A steel M6 adjusting screw turns in this plate without rising, trapped by a 12 mm shoulder above and a 12 mm collar below. The plate sits flush in the hardwood top of a hand plane, with the screw's axis 12 mm from the body's side and over an opening 18 mm long and 15 mm wide; the next opening in the top is 45 mm behind the axis, and a cross bore passes 31 mm down. Turned hard against its stop, the screw lifts the plate with 830 N, its stem wanders 0.13 mm along the grain, its knob sweeps a 25 mm circle above, and 40 plates a year are needed.

The upward pull decides the thickness. The plate is held by two screws 39 mm apart, so the bending moment is 830 × 39 / 4 = 8.1 Nm. At 5 mm thick, beside the hole, that gives about 190 MPa, which asks for half-hard sheet; 3 mm would see over 500 MPa.

C260 brass lets the steel screw turn without seizing, and can be laser-cut from sheet. The plate is 52 × 16.5 mm, which keeps 3.5 mm of wood at the body's side and puts the fixings beyond the opening. The 39 mm spacing also leaves a driver room beside the knob.

The pivot hole is 6.4 mm, so the stem has 0.2 mm each way and does not bind when the stop is loaded at one end. Corners of R1 suit a routed seat, and 5.5 mm holes take 5 mm round-head wood screws.

The model, in FreeCAD:

```python
"""Top plate."""

import FreeCAD as App
import Part
from FreeCAD import Vector

PLATE_L = 52
PLATE_W = 16.5
PLATE_SCREW_PITCH = 39
PLATE_T = 5
PLATE_R = 1  # corners suit the routed seat
SCREW_D = 6
JOURNAL_PLAY = 0.4  # the stem floats in the plate, so it does not bind when the stop tilts
PLATE_HOLE = 5.5

plate = Part.makeBox(
    PLATE_L, PLATE_W, PLATE_T, Vector(-PLATE_L / 2, -PLATE_W / 2, -PLATE_T)
)
upright = [e for e in plate.Edges if e.BoundBox.ZLength > PLATE_T / 2]
plate = plate.makeFillet(PLATE_R, upright)

holes = [
    Part.makeCylinder((SCREW_D + JOURNAL_PLAY) / 2, PLATE_T, Vector(0, 0, -PLATE_T))
]
for x in (-PLATE_SCREW_PITCH / 2, PLATE_SCREW_PITCH / 2):
    holes.append(Part.makeCylinder(PLATE_HOLE / 2, PLATE_T, Vector(x, 0, -PLATE_T)))
plate = plate.cut(holes)

result = plate
Part.show(result)
```
